At the mouth of a telescope a folded sheet bracket holds a dew fan. Two large openings leave little metal along its free top edge. A flat trim piece on the outside is to stiffen that edge and the sides.

From the middle of the bracket's lower bend, x across and y up:
- Bracket face: 350 mm wide, 215 mm high, 2 mm galvanised sheet. The sides fold back with a 4 mm outer radius; the top is not folded.
- Openings: 130 mm across, at x ±75, y 125.
- The fan's M4 screw heads, 7 mm across, lie on 74 mm radius round the opening at x 75, at 45°.
- The bracket has 6.6 mm holes at x ±160, y 53 and y 204.
- Load: wind and handling. Under an open roof at night, wet with dew.
- One piece a year.

Above the openings only 25 mm of sheet is left, with no fold to stiffen it. The bezel backs it there and down both sides. Along the top only its end screws, 320 mm apart, keep the two sheets from sliding on each other as they bend. Even if the sheets slid freely, it would add 22 × 1.5³ / (25 × 2³) = 37 % to the stiffness of that strip, so that is the least it gives.

It is an upside-down U with legs 22 mm wide, open at the bottom, where the bracket's own bend is stiff enough. The outside ends at x ±171, exactly where the side folds begin to curve, so it lies flat. The inside edges, at x ±149 and y 193, clear the openings by 9 mm at the sides and 3 mm at the top, and clear the fan's screw heads.

Four 6.6 mm holes match the bracket's, on the middle line of the legs. I cut it by laser from 1.5 mm DX51D. It is flat, so nothing has to be folded, and its zinc matches the bracket's, so the pair can stand in dew unpainted.

CAD program (CadQuery, mm):

```python
"""Fan bezel."""

import cadquery as cq

FAN_BRACKET_W = 350
FAN_BRACKET_H = 215
FAN_BRACKET_T = 2
BEZEL_W, BEZEL_FROM, BEZEL_T = 22, 35, 1.5
CLEAR = {3: 3.4, 4: 4.5, 5: 5.5, 6: 6.6, 8: 9, 10: 11, 12: 13.5, 16: 17.5, 20: 22, 24: 26}

BEZEL_HALF = FAN_BRACKET_W / 2 - 2 * FAN_BRACKET_T
BEZEL_FIX = [(s * (BEZEL_HALF - BEZEL_W / 2), y) for s in (-1, 1) for y in (BEZEL_FROM + 18, FAN_BRACKET_H - BEZEL_W / 2)]

window = (
    cq.Workplane("XY")
    .box(2 * (BEZEL_HALF - BEZEL_W), FAN_BRACKET_H - BEZEL_W, BEZEL_T, centered=(True, False, False))
    .edges("|Z")
    .fillet(3)
)

result = (
    cq.Workplane("XY", origin=(0, BEZEL_FROM, 0))
    .box(2 * BEZEL_HALF, FAN_BRACKET_H - BEZEL_FROM, BEZEL_T, centered=(True, False, False))
    .edges("|Z")
    .fillet(2)
    .cut(window)
    .faces(">Z")
    .workplane(origin=(0, 0, BEZEL_T))
    .pushPoints(BEZEL_FIX)
    .hole(CLEAR[6])
)
```
